On a tracked robot's deck stands a box that houses the computer and carries the sensors. Datum: middle of its footprint on the deck; x forward, z up.

- Deck threads: M5 at (±115, ±63).
- The robot's tracks run up to z 16, from 105 mm either side outward.
- Electronics tray 160 × 192 mm on rubber mounts 15 mm high at (±72, ±88), removable; plugs and leads reach z 155.
- Lidar plate on the roof, M4 at (−33, ±42) and (27, ±42). The lidar looks out at x −3, 60 mm above the roof, and needs a clear view ahead to 35° below level.
- Two posts of 20 mm square tube at (−82, −97) and (82, 97) take 200 N upward between them.
- A 40 mm fan on the rear wall blows air in; it must leave away from the tracks.
- The rear wall also carries a cover, M3 at y ±88, z 34 and 105, and a router, M3 at y −3 and 79, z 58.
- Leads pass through the front wall, the rear wall and the roof in rubber grommets.
- Dust, splash water. 40 a year.

The box is wider than the gap between the tracks, so I raise its floor to z 22, 6 mm above them, on a plinth 152 mm wide that stands between them.

With a square front edge, 102 mm ahead of the lidar and 60 mm below it, the view would end at 31°. A ramp 61 mm long and 44 mm deep lowers that edge, and the box then allows 46°.

The posts stand in corner sockets 80 mm deep, which hold them upright without braces. Screws through the inner wall draw each post tight. On its other three sides that leaves a gap of 0.3 to 0.6 mm, through which splash water would fill the socket and seep in past the screws. So a bead of neutral-cure silicone goes all round each post at the roof, once its screws are tight; it has to be cut before a post comes out.

Both sides are open. The tray slides in there, powder leaves there after sintering, and panels close the openings on a foam gasket. A rim 7 mm wide carries its groove.

Air leaves through slots in the floor into the plinth, then through a mouth at the front. PA12 with 3 mm walls suits 40 a year: sockets, ramp and ducts come in one piece. Metal inserts take the M3 and M4 screws that service opens.

CAD program (CadQuery, mm):

```python
"""Payload box."""

import math
import cadquery as cq

SEAM = 0.8
PAYLOAD_X = 3
BOX_X = 99
BOX_Y = 112
BOX_FLOOR = 22
BOX_TOP = 181
BOX_WALL = 3
PLINTH_Y = 76
RAMP_Y, RAMP_X, RAMP_Z = 75, 38, 137
RAMP_SEAM, PANEL_RIM, PANEL_SEAL = 0.55, (7, 4), (1.5, 4, 3, 2)  # part of the way down the ramp; inset, width, thickness and groove of the panels' foam gasket
PANEL_SCREWS = [(-87.5, 43), (87.5, 43), (-87.5, 168), (87.5, 168), (-29, 32)]
GUSSET_Y, GUSSET_W, GUSSET = 71, 21, [(0, 0), (29, 0), (29, 25), (0, 53)]
FEET, FOOT_T = (115, 63), 6
TAIL_SCREWS = [(-88, 34), (88, 34), (-88, 105), (88, 105)]
FAN = (40, 10)
FAN_AT = (-58, 75)
FAN_PITCH = 16
ROUTER_AT = (38, 58)
ROUTER_EARS = 41
VENT_X = 58
VENT_SLOTS = (30, 4, 11)
VENT_MOUTH = (110, 8)
INLET_AT, TAIL_PORT, TAIL_PORT_D = (6, 57), (0, 104), 24  # cable ways in the front and the rear wall
INLET_D = 24
LIDAR_WAY_D = 16
DAMPERS = (72, 88)
DAMPER = (15, 15)
DAMPER_Z = 27
ENTRY_AT = (-80, -77)
ENTRY = (29, 9)
LIDAR_WAY = (-85, -60)
LIDAR_PLATE_SCREWS = (30, 42)
TUBE = 20
BAR_ANGLE = 50
BAR_HALF = 127
POST_AT = (BAR_HALF * math.cos(math.radians(BAR_ANGLE)), BAR_HALF * math.sin(math.radians(BAR_ANGLE)))
POST_SOCKET = 80
POST_SCREW_ZS = (10, 26)
CLEAR = {2: 2.4, 2.5: 2.9, 3: 3.4, 4: 4.5, 5: 5.5, 8: 8.5}
TAPPING_CLEAR = 3.8
INSERT_L = 4
INSERT_PLAY = 1
PRINT_PLAY = 0.3  # on each side of what goes into a sintered piece


def four(x, y, centre=(0, 0)):
    return [(centre[0] + a * x, centre[1] + b * y) for a in (-1, 1) for b in (-1, 1)]


def block(x0, x1, y0, y1, z0, z1):
    return cq.Workplane("XY", origin=((x0 + x1) / 2, (y0 + y1) / 2, (z0 + z1) / 2)).box(abs(x1 - x0), abs(y1 - y0), abs(z1 - z0))


def rods(plane, origin, points, d, length):
    """Round bars from points on a plane, along its normal."""
    return cq.Workplane(plane, origin=origin).pushPoints(points).circle(d / 2).extrude(length)


POSTS = [(-POST_AT[0], -POST_AT[1]), POST_AT]
PLATE_HOLES = four(*LIDAR_PLATE_SCREWS, (-PAYLOAD_X, 0))
FAN_HOLES, ROUTER_HOLES = four(FAN_PITCH, FAN_PITCH, FAN_AT), [(ROUTER_AT[0] + s * ROUTER_EARS, ROUTER_AT[1]) for s in (-1, 1)]


def panel_ring(s, inset, width, depth):
    """A frame inside the side panel's edge, about the panel's middle."""
    ring = cq.Workplane("XZ", origin=(0, s * BOX_Y, (BOX_FLOOR + BOX_TOP) / 2))
    for by in (inset, inset + width):
        ring = ring.rect(2 * (BOX_X - by), BOX_TOP - BOX_FLOOR - 2 * by)
    return ring.extrude(s * depth)


w, low, roof = BOX_WALL, BOX_FLOOR + BOX_WALL, BOX_TOP - BOX_WALL
box = block(-BOX_X, BOX_X, -BOX_Y, BOX_Y, BOX_FLOOR, BOX_TOP)
box = box.cut(block(w - BOX_X, BOX_X - w, -BOX_Y, BOX_Y, low, roof))

# ramp through which the lidar sees the ground
box = box.union(
    cq.Workplane("XZ")
    .polyline([(RAMP_X - 5, BOX_TOP), (BOX_X, RAMP_Z - 3.7), (BOX_X, BOX_TOP)])
    .close()
    .extrude(RAMP_Y + w, both=True)
)
box = box.cut(
    cq.Workplane("XZ")
    .polyline([(RAMP_X, BOX_TOP), (BOX_X, RAMP_Z), (BOX_X, BOX_TOP)])
    .close()
    .extrude(RAMP_Y, both=True)
)
run, drop = BOX_X - RAMP_X, BOX_TOP - RAMP_Z
ramp = cq.Plane(
    origin=(RAMP_X + RAMP_SEAM * run, 0, BOX_TOP - RAMP_SEAM * drop),
    xDir=(run, 0, -drop),
    normal=(drop, 0, run),
)
box = box.cut(cq.Workplane(ramp).rect(SEAM, 2 * RAMP_Y).extrude(-SEAM))

for s in (-1, 1):  # rims for the gaskets
    box = box.union(panel_ring(s, 0, *PANEL_RIM))

# plinth between the tracks
box = box.union(
    cq.Workplane("XY")
    .rect(2 * BOX_X, 2 * PLINTH_Y)
    .rect(2 * (BOX_X - w), 2 * (PLINTH_Y - w))
    .extrude(BOX_FLOOR)
)
box = box.union(block(-w / 2, w / 2, -PLINTH_Y, PLINTH_Y, 0, BOX_FLOOR))
for s in (-1, 1):
    box = box.union(
        cq.Workplane("XZ", origin=(0, s * (GUSSET_Y + GUSSET_W / 2), 0))
        .polyline([(BOX_X + x, z) for x, z in GUSSET])
        .close()
        .extrude(GUSSET_W / 2, both=True)
    )
    for end in (-1, 1):
        box = box.union(block(end * BOX_X, end * (FEET[0] + 8), s * (FEET[1] - 8), s * GUSSET_Y, 0, FOOT_T))
box = box.cut(rods("XY", (0, 0, 0), four(*FEET), CLEAR[5], FOOT_T))

for s in (-1, 1):  # corner blocks for the side panels
    for x, z in PANEL_SCREWS:
        x = -s * x
        x0, x1 = (x - 5, x + 5) if abs(x) < BOX_X / 2 else (x - math.copysign(5, x), math.copysign(BOX_X, x))
        z0, z1 = (z - 5, BOX_TOP) if z > BOX_TOP / 2 else (BOX_FLOOR, z + 5)
        box = box.union(block(x0, x1, s * BOX_Y, s * (BOX_Y - 8), z0, z1))

for x, y in POSTS:  # sockets
    s = math.copysign(1, y)
    inner = y - s * (TUBE / 2 + w)
    box = box.union(block(x - s * (TUBE / 2 + w), s * BOX_X, inner, s * BOX_Y, BOX_TOP - POST_SOCKET - w, BOX_TOP))
    # the screws draw the post against the inner wall; a bead of silicone seals it at the roof
    box = box.cut(
        cq.Workplane("XY", origin=(x, y + s * PRINT_PLAY, BOX_TOP))
        .rect(TUBE + 2 * PRINT_PLAY, TUBE + 2 * PRINT_PLAY)
        .extrude(-POST_SOCKET)
    )
    screws = [(0, z) for z in POST_SCREW_ZS]
    box = box.cut(rods("XZ", (x, inner, BOX_TOP - POST_SOCKET), screws, TAPPING_CLEAR, -s * w))

for s in (-1, 1):
    box = box.cut(panel_ring(s, PANEL_SEAL[0] - PRINT_PLAY, PANEL_SEAL[1] + 2 * PRINT_PLAY, PANEL_SEAL[3]))
    box = box.cut(rods("XZ", (0, s * BOX_Y, 0), [(-s * x, z) for x, z in PANEL_SCREWS], 3 + INSERT_PLAY, s * 8))

box = box.union(rods("XY", (0, 0, low), four(*DAMPERS), DAMPER[0], DAMPER_Z - low))
box = box.cut(rods("XY", (0, 0, BOX_FLOOR), four(*DAMPERS), CLEAR[4], DAMPER_Z - BOX_FLOOR))
box = box.union(rods("XY", (0, 0, roof), PLATE_HOLES, 11, -6))
box = box.cut(rods("XY", (0, 0, BOX_TOP), PLATE_HOLES, 4 + INSERT_PLAY, -(w + 6)))

rear_screws = TAIL_SCREWS + FAN_HOLES + ROUTER_HOLES
box = box.union(rods("YZ", (w - BOX_X, 0, 0), rear_screws, 8, INSERT_L))
box = box.cut(rods("YZ", (-BOX_X, 0, 0), rear_screws, 3 + INSERT_PLAY, w + INSERT_L))
box = box.cut(rods("YZ", (-BOX_X, 0, 0), [FAN_AT], FAN[0] - 4, w))
box = box.cut(rods("YZ", (-BOX_X, 0, 0), [TAIL_PORT], TAIL_PORT_D, w))
box = box.cut(rods("YZ", (BOX_X, 0, 0), [INLET_AT], INLET_D, -w))
box = box.cut(rods("XY", (0, 0, BOX_TOP), [LIDAR_WAY], LIDAR_WAY_D, -w))
box = box.cut(cq.Workplane("XY", origin=(*ENTRY_AT, roof)).slot2D(*ENTRY).extrude(w))

# air outlets into the plinth, and out at its front, away from the tracks
box = box.cut(
    cq.Workplane("XY", origin=(VENT_X, 0, BOX_FLOOR))
    .rarray(1, 10, 1, VENT_SLOTS[2])
    .slot2D(*VENT_SLOTS[:2])
    .extrude(w)
)
box = box.cut(block(BOX_X - w, BOX_X, -VENT_MOUTH[0] / 2, VENT_MOUTH[0] / 2, 0, VENT_MOUTH[1]))

result = box
```
